A coil winder's spindle runs in two bearings, 28 mm outside, and one design of holder is to carry either of them in a steel boss on each side of the housing, 4,000 holders a year. Each boss has a face 48 mm across, a 32 H7 bore and three M4 threads on a 40 mm circle; measured outward from that face, the 7 mm wide bearing ends at 6.5 mm, and the 8 mm wide one at 5 mm with a wave washer, 27.5 mm across and 1.5 mm high as fitted, beyond it. The washer loads both holders outward with 60 N and the wire adds up to 33 N across the axis, the outer rings must slide and their end faces begin at 24.5 and 23 mm diameter, and the spindle passes out at up to 17.5 mm diameter, with a turning collar from 9.5 mm outward.

The two bearings differ in width but share their outside diameter, so one seat can serve both if it is deep enough. The wider bearing and its washer need 8 + 1.5 = 9.5 mm. The seat is 10.5 mm deep, of which 0.8 is lead-in. Part of that depth lies in a 4 mm spigot, which also centres the flange in the boss.

The seat's floor lies 6.5 mm outside the joint face. It ends in a lip with a 24 mm bore, which bears on the outer ring or the washer and clears the spindle by 3.25 mm. The lip is 2 mm thick; 60 N shears it with 60 / (π × 28 × 2) = 0.3 MPa. The flange ends at 8.5 mm, 1 mm short of the turning collar.

It is turned from free-cutting steel and blackened. Seat, spigot and joint face are cut in one chucking, so the bearing sits true to the boss. The rim is 50 mm across and 4 mm thick, enough to sink the M4 heads flush.

CAD program (FreeCAD, mm):

```python
"""Bearing flange."""

import math

import FreeCAD as App
import Part
from FreeCAD import Vector

CLEAR = {3: 3.4, 4: 4.5, 5: 5.5, 6: 6.6}
SLIDING_FIT = -0.02
BEARING_FACE = 77
FLANGE_D, FLANGE_T, FLANGE_BOSS, FLANGE_H, FLANGE_LIP, FLANGE_PCD = 50, 4, 31, 8.5, 24, 40
FLANGE_SEAT, SPIGOT_L = 28.01, 4  # housing seat for bearings 6001 and 6902, H7
SINK_D = 8
SINK_LAND = 0.2
BOSS_FACE = 70.5
BOSS_BORE = 32


def polar(radius, angle):
    return radius * math.cos(math.radians(angle)), radius * math.sin(math.radians(angle))


FLANGE_ANGLES = (90, 210, 330)
FLANGE_HOLES = [polar(FLANGE_PCD / 2, angle) for angle in FLANGE_ANGLES]


def outline(points):
    """A polygon; a third number rounds that corner. It is the half section (radius, z) of a turned piece."""
    corners = [Vector(point[0], 0, point[1]) for point in points]
    bends = []
    for i, point in enumerate(points):
        corner = corners[i]
        if len(point) == 3:
            radius = point[2]
            back = (corners[i - 1] - corner).normalize()
            ahead = (corners[(i + 1) % len(corners)] - corner).normalize()
            half = back.getAngle(ahead) / 2
            start = corner + back * (radius / math.tan(half))
            middle = corner + (back + ahead).normalize() * (radius / math.sin(half) - radius)
            end = corner + ahead * (radius / math.tan(half))
            bends.append((start, middle, end))
        else:
            bends.append((corner,))
    edges = []
    for i, bend in enumerate(bends):
        edges.append(Part.LineSegment(bends[i - 1][-1], bend[0]).toShape())
        if len(bend) == 3:
            edges.append(Part.Arc(*bend).toShape())
    return Part.Face(Part.Wire(edges))


seat, spigot, boss, rim, floor = FLANGE_SEAT / 2, (BOSS_BORE + SLIDING_FIT) / 2, FLANGE_BOSS / 2, FLANGE_D / 2, BEARING_FACE - BOSS_FACE

# The bearing's seat opens toward the housing
section = outline([(seat + 0.3, -SPIGOT_L), (spigot - 0.3, -SPIGOT_L), (spigot, 0.3 - SPIGOT_L), (spigot, 0, 0.25), (rim - 0.3, 0), (rim, 0.3),
                   (rim, FLANGE_T, 1), (boss, FLANGE_T, 0.25), (boss, FLANGE_H, 1), (FLANGE_LIP / 2, FLANGE_H), (FLANGE_LIP / 2, floor),
                   (seat, floor, 0.25), (seat, 0.8 - SPIGOT_L)])
flange = Part.makeSolid(section.revolve(Vector(0, 0, 0), Vector(0, 0, 1), 360))

sink_z = FLANGE_T - SINK_LAND
sink_depth = (SINK_D - CLEAR[4]) / 2  # 90 degree countersink
for x, y in FLANGE_HOLES:
    hole = Part.makeCylinder(CLEAR[4] / 2, FLANGE_T + 2, Vector(x, y, -1))
    sink = Part.makeCone(CLEAR[4] / 2, SINK_D / 2, sink_depth, Vector(x, y, sink_z - sink_depth))
    land = Part.makeCylinder(SINK_D / 2, SINK_LAND + 1, Vector(x, y, sink_z))
    flange = flange.cut(hole.fuse([sink, land]))

result = flange
Part.show(result)
```
